Needed: the hub between a mower's blade motor and its blade, 4,000 a year. Datum: the blade's top face on the shaft's axis, z up, mm.
- The motor shaft is 8 in diameter and ends at z 2. It has a flat 0.5 deep up to z 13, and an M5 thread in its end.
- The blade is 2 thick, with a centre hole of 12.3 and two holes of 4.4 at ±14 for driving. An M5 bolt from below clamps it.
- The motor's seal housing begins at z 14.
- A shield with a hole of 42.4 must lift off downwards while this piece stays on the shaft.
- 4,000 rpm, 0.27 N m at peak, with knocks from stones and roots.
- Wet grass and its juice.

At 4,000 rpm the blade must run true, so shaft bore, blade seat and centring spigot are turned, in aluminium 6061-T6, which is light; anodising protects it from grass juice.

The flange is 40 mm across, the widest that leaves the shield's hole a little over 1 mm a side, and 5 thick. A 12 mm spigot, 1.8 long, centres the blade and stays just short of its lower face, so the bolt clamps the blade and not the spigot.

The shaft ends on a web 3.8 mm thick with a 5.5 hole; the M5 bolt pulls this web against the shaft. Two holes of 3.98 at ±14 take pressed 4 mm pins. At peak torque they carry only 0.27 / 0.028 = 10 N each, so the rest is reserve for stones. A hub of 21 mm rises to z 13, 1 mm below the seal housing, and its 6.5 mm wall holds an M4 set screw against the flat.

The part in build123d (millimetres):

```python
"""Upper mount. Here z runs up from the ground under the mower; the blade's top face, the brief's z 0, is at z 27."""

import math
from build123d import *

BLADE_Z = 25
BLADE_T = 2
DRIVE_PIN_HOLE = 3.98
MOTOR_SHAFT = 8
MOTOR_SHAFT_END = 29
MOUNT_R, MOUNT_TOP, MOUNT_PILOT, PIN_PCD, SET_SCREW_Z = 20, 40, 12, 28, 36
MOUNT_HUB, MOUNT_FLANGE, MOUNT_SPIGOT, BOLT_HOLE = 10.5, 5, 1.8, 5.5


def tan(degrees):
    return math.tan(math.radians(degrees))


def polar(r, degrees):
    return r * math.cos(math.radians(degrees)), r * math.sin(math.radians(degrees))


def grown(plan, grow=0):
    """The plan, anticlockwise, grown all round."""
    if sum(a[0] * b[1] - a[1] * b[0] for a, b in zip(plan, plan[1:] + plan[:1])) < 0:
        plan = plan[::-1]
    points, corners = [Vector(p[:2]) for p in plan], []
    for k, point in enumerate(points):
        u, v = (point - points[k - 1]).normalized(), (points[(k + 1) % len(plan)] - point).normalized()
        tip = point + Vector(u.Y + v.Y, -u.X - v.X) * (grow / (1 + u.dot(v)))
        corners.append((tip.X, tip.Y, max(plan[k][2] + math.copysign(1, u.cross(v).Z) * grow, 0.4) if plan[k][2:] and plan[k][2] else 0))
    return corners


def outline(plan, grow=0, z=0):
    """The plan at height z with its corners rounded."""
    plan = grown(plan, grow)
    points, corners, edges = [Vector(x, y, z) for x, y, _ in plan], [], []
    for k, tip in enumerate(points):
        u, v, r = (tip - points[k - 1]).normalized(), (points[(k + 1) % len(plan)] - tip).normalized(), plan[k][2]
        half = math.acos(min(u.dot(v), 1)) / 2
        corners.append((tip - u * r * math.tan(half), tip + (v - u).normalized() * r * (1 / math.cos(half) - 1), tip + v * r * math.tan(half)) if r else (tip,))
    for corner, after in zip(corners, corners[1:] + corners[:1]):
        if len(corner) == 3:
            edges.append(Edge.make_three_point_arc(*corner))
        edges.append(Edge.make_line(corner[-1], after[0]))
    return Wire(edges)


def peg(at, root, tip, d, draft=0.5):
    """A boss or cored hole that has the diameter d at its tip."""
    base, high = Plane((*at, root), z_dir=(0, 0, tip - root)), abs(tip - root)
    return Solid.make_cone(d / 2 + high * tan(draft), d / 2, high, base) if draft else Solid.make_cylinder(d / 2, high, base)


def half_section(profile):
    """The half section (r, z, radius) of a round piece."""
    return Plane.XZ * Face(outline(profile))


PINS = [polar(PIN_PCD / 2, a) for a in (90, 270)]

seat, r, bore = BLADE_Z + BLADE_T, MOUNT_PILOT / 2, MOTOR_SHAFT / 2
low, shoulder = seat - MOUNT_SPIGOT, seat + MOUNT_FLANGE
with BuildPart() as mount:
    revolve(half_section([(BOLT_HOLE / 2, low), (r - 0.4, low), (r, low + 0.4), (r, seat), (MOUNT_R - 0.4, seat), (MOUNT_R, seat + 0.4), (MOUNT_R, shoulder - 0.4), (MOUNT_R - 0.4, shoulder),
                     (MOUNT_HUB, shoulder), (MOUNT_HUB, MOUNT_TOP - 0.5), (MOUNT_HUB - 0.5, MOUNT_TOP), (bore + 0.4, MOUNT_TOP), (bore, MOUNT_TOP - 0.4), (bore, MOTOR_SHAFT_END),
                     (BOLT_HOLE / 2, MOTOR_SHAFT_END)]), Axis.Z)
    add([peg(at, seat, shoulder, DRIVE_PIN_HOLE, 0) for at in PINS], mode=Mode.SUBTRACT)
    add(Plane.YZ * peg((0, SET_SCREW_Z), 0, MOUNT_HUB + 1, 4, 0), mode=Mode.SUBTRACT)  # M4

result = mount.part
```
